A robot's waist is turned by a belt from a servo motor inside the base, and this plate holds that motor and keeps a loose cable coil below off the waist pulley above. From the motor shaft as datum, with x toward the waist axis 69.8 mm away, the 1.65 kg motor hangs underneath by an 80 mm square flange with a 70 mm pilot, 2.5 mm high, and four M5 threads on a 90 mm circle at 45°; two rails above have M4 threads at x ±20, y ±47, and the belt, which pulls with about 100 N, needs ±1.5 mm of adjustment. The pulley is 59 mm across, its underside runs 1.5 mm above the plate with six 5.5 mm screw heads hanging 3 mm down on a 43 mm circle, cables rise through its centre in a 34 mm tube that ends 10 mm below the plate, and the plate must enter through a 180 × 110 mm opening; 3,000 a year.

Everything here is a hole or an edge, so the plate is laser cut from 4 mm 6061-T6, thick enough to take the whole 2.5 mm pilot. The pilot hole is 70.3 mm.

Four slots, 4.5 mm wide and 7.5 mm long, give the M4 screws 3.5 mm of travel along x, so the motor slides straight away from the pulley to tension the belt.

To guard the pulley, the plate runs on beneath it to x = 108. The hole there is 53 mm. The screw heads sweep 43 + 5.5 = 48.5 mm, which leaves 2.25 mm all round, and still 0.5 mm with the slots at their end, 1.75 mm over. The hole is also smaller than the pulley, so 3 mm of plate covers the rim, 1.25 mm on one side with the slots at their end, and the coil can't climb into the belt. Between the two large holes 8 mm of metal remains.

The plate is 108 mm wide at the motor, which passes the opening with 1 mm a side. Outer corners have a 6 mm radius.

The part in build123d (millimetres):

```python
"""J1 motor plate."""

from build123d import *

class Sizes:
    """A set of named sizes."""

    def __init__(self, **sizes):
        self.__dict__.update(sizes)

    def but(self, **changes):
        return Sizes(**{**self.__dict__, **changes})


def facing(origin, out, across):
    """A place whose z looks out of the work and whose x lies across."""
    return Plane(origin, x_dir=across, z_dir=out).location


def bolt_circle(at, d, count, start=0):
    return [at * Rot(0, 0, start + k * 360 / count) * Pos(d / 2, 0) for k in range(count)]


def screws(m, length, grip, at, kind="ISO4762", depth=None):
    """A screwed joint: at are the mouths of its tapped holes, grip is what lies under the heads."""
    depth = depth or round(length - grip + 1.6 * PITCH[m], 1)
    return Sizes(m=m, length=length, grip=grip, at=at, kind=kind, depth=depth, drilled=round(depth + 2 * PITCH[m], 1))


def dowels(d, length, sunk, at):
    """Pins that are pressed so deep into the holes at at; the next piece slips over what stands out."""
    return Sizes(d=d, length=length, sunk=sunk, at=at, hole=d - 2 * TIGHT, depth=sunk + 0.5)


def seen_from(frame, joint):
    return joint.but(at=[frame * at for at in joint.at])


def level(z):
    return Pos(0, 0, z)


PITCH = {2.5: 0.45, 3: 0.5, 4: 0.7, 5: 0.8, 6: 1, 8: 1.25, 10: 1.5}
CLEARANCE = {2.5: 2.9, 3: 3.4, 4: 4.5, 5: 5.5, 6: 6.6, 8: 9, 10: 11}
BUTTON = "ISO7380"
TIGHT = 0.011
DOWN = (Align.CENTER, Align.CENTER, Align.MAX)
OVER = Rot(180, 0, 0)
ELBOW_RISE = 35
END_GAP = 1
FLAT_400 = Sizes(name="Flat 400 W motor", watts=400, frame=80, corner=102, lengths=(46, 22, 18), pilot=70, pcd=90, m=5, shaft=14, reach=18, key=12, tapped=False, amps=2.6, rpm=6000, grams=(900, 330, 330, 90))
SHORT_150 = Sizes(name="150 W motor", watts=150, frame=42, corner=54, lengths=(52, 18, 16), pilot=30, pcd=46, m=3, shaft=8, reach=13, key=8, tapped=False, amps=1.5, rpm=7000, grams=(360, 110, 130, 40))
HOLLOW_32 = Sizes(size=32, ratio=80, rated=118, peak=304, flange=(142, 8), pcd=131, m=5, body=118, depth=27.5, rise=21, bore=36, shaft=45, output=100, output_pcd=76, input=50, stub=6, input_pcd=43, grams=(2000, 850, 350))
HOLLOW_17 = Sizes(size=17, ratio=50, rated=21, peak=44, flange=(84, 7), pcd=74, m=3, body=64, depth=28.5, rise=20, bore=19, shaft=24, output=54, output_pcd=40, input=32, stub=7, input_pcd=25.5, grams=(680, 200, 120))
LINK_FLOOR = 6
HTD_5 = Sizes(pitch=5, rise=0.57, back=1.2, groove=(3.2, 2.2), tooth=(0.8, 1.4, 1.8), flange=1)
HTD_3 = Sizes(pitch=3, rise=0.38, back=0.8, groove=(2.2, 1.3), tooth=(0.5, 0.9, 1), flange=0.5)


def belt_drive(axis, form, teeth, span, width, middle, motor, plate_z, plate_t, outline, slots, fixing, twist=0, sockets=0, feet=0):
    """A motor on a slotted plate, span behind a reducer's input. axis: the input's frame, with z along the motor's shaft. teeth: motor pulley, input pulley. feet: how far the plate stands off its seat."""
    shaft = axis * Pos(-span, 0, plate_z)
    plate = shaft * Rot(0, 0, twist)
    return Sizes(axis=axis, form=form, teeth=teeth, span=span, width=width, face=width + form.flange * 2, middle=middle, motor=motor, shaft=shaft, plate=plate, plate_t=plate_t,
                 outline=outline, slots=slots, twist=twist, case=plate * Rot(0, 0, sockets), feet=feet, fixing=screws(*fixing, plate_t + feet, [plate * Pos(*p, -feet) for p in slots]),
                 motor_screws=screws(motor.m, 10 if motor.m > 3 else 8, plate_t, bolt_circle(plate, motor.pcd, 4, 45), BUTTON))


def hollow_joint(name, gear, at, seal, track, flange_screw, output_screw, pulley_web, pulley_flange, tube):
    """A closed unit seated at at; the next link stands on its output. track: bore of the hardened ring that the seal runs on, its press, and the room inside the collar that carries it."""
    top, end = level(gear.rise), level(-gear.depth - gear.stub) * OVER
    return Sizes(name=name, gear=gear, at=at, seal=seal, track=track, land=seal[2] + END_GAP + 0.5, pulley_web=pulley_web, pulley_flange=pulley_flange, tube=tube,
                 flange_screws=screws(gear.m, flange_screw, gear.flange[1], bolt_circle(Pos(), gear.pcd, 12, 15)),
                 flange_pin=dowels(gear.m, 12, 6, [Pos(gear.pcd / 2, 0)]),
                 output_screws=screws(gear.m, output_screw, LINK_FLOOR, bolt_circle(top, gear.output_pcd, 12, 15)),
                 output_pin=dowels(gear.m, 12, 6, [top * Pos(-gear.output_pcd / 2, 0)]),
                 pulley_screws=screws(3, pulley_web + 4, pulley_web, bolt_circle(end, gear.input_pcd, 6)),
                 tube_screws=screws(tube.m, 6, tube.flange[1], bolt_circle(top * level(LINK_FLOOR), tube.pcd, 2, 90), depth=LINK_FLOOR + 1))


SLOT_TRAVEL = 3
PILOT_ROOM = 0.3
TURRET_Z, FOREARM_X = 160, 185
J1 = hollow_joint("J1", HOLLOW_32, level(TURRET_Z - HOLLOW_32.rise), (150, 165, 6), (146, 0.08, 141), 16, 12, 8, 1.3, Sizes(d=34, bore=30, length=84, flange=(52, 2), pcd=44, m=3, tongue=0))
J4 = hollow_joint("J4", HOLLOW_17, facing((FOREARM_X - HOLLOW_17.rise, 0, ELBOW_RISE), (1, 0, 0), (0, 0, -1)), (72, 86, 5), (69, 0.06, 65), 12, 10, 4, 1.3,
                  Sizes(d=17, bore=14.2, length=70, flange=(32, 2), pcd=25, m=2.5, tongue=14))
J1_PLATE, GUARD_HOLE = [(-42, -54), (40, -54), (40, -38), (88, -38), (108, -18)], 53  # it runs on under the ring pulley, and keeps the harness off pulley and belt
J1.drive = belt_drive(Pos(), HTD_5, (32, 38), 69.8, 9, 104.5, FLAT_400, 92, 4, J1_PLATE + [(x, -y) for x, y in J1_PLATE[::-1]], [(x, y) for x in (-20, 20) for y in (-47, 47)], (4, 12), sockets=-90)
J4.drive = belt_drive(J4.at, HTD_3, (28, 42), 41.5, 6, -34.5, SHORT_150, -45, 4, [(-21, -21), (-8, -31), (21, -31), (21, 31), (-8, 31), (-21, 21)],
                      [(x, y) for x in (-3, 9) for y in (-26, 26)], (3, 10), sockets=-90)
for drive in (J1.drive, J4.drive):  # these plates are screwed on from the motor's side
    drive.fixing.at = [at * level(drive.plate_t) * OVER for at in drive.fixing.at]


def outline(plane, points, radius=0):
    with BuildSketch(plane) as sketch:
        with BuildLine():
            Polyline(*points, close=True)
        make_face()
        if radius:
            fillet(sketch.vertices(), radius)
    return sketch.sketch


def drill(places, d, depth):
    with Locations(*places):
        Cylinder(d / 2, depth, align=DOWN, mode=Mode.SUBTRACT)


def clear(joint):
    drill([at * level(joint.grip) for at in joint.at], CLEARANCE[joint.m], joint.grip)


drive = J1.drive

with BuildPart() as plate:
    extrude(outline(Plane.XY, drive.outline, 6), drive.plate_t, dir=(0, 0, 1))
    if drive.feet:
        extrude(outline(Plane.XY, drive.outline, 6), drive.feet, dir=(0, 0, -1))
        Box(2 * drive.motor.frame, drive.motor.frame + 2, drive.feet, align=DOWN, mode=Mode.SUBTRACT)
    Hole((drive.motor.pilot + PILOT_ROOM) / 2)
    if drive is J1.drive:
        drill([Pos(drive.span, 0, drive.plate_t)], GUARD_HOLE, drive.plate_t)
    clear(seen_from(drive.plate.inverse(), drive.motor_screws))
    with BuildSketch():
        with Locations(*drive.slots):
            SlotCenterToCenter(SLOT_TRAVEL, CLEARANCE[drive.fixing.m], rotation=-drive.twist)
    extrude(amount=drive.plate_t, both=True, mode=Mode.SUBTRACT)

result = plate.part
```
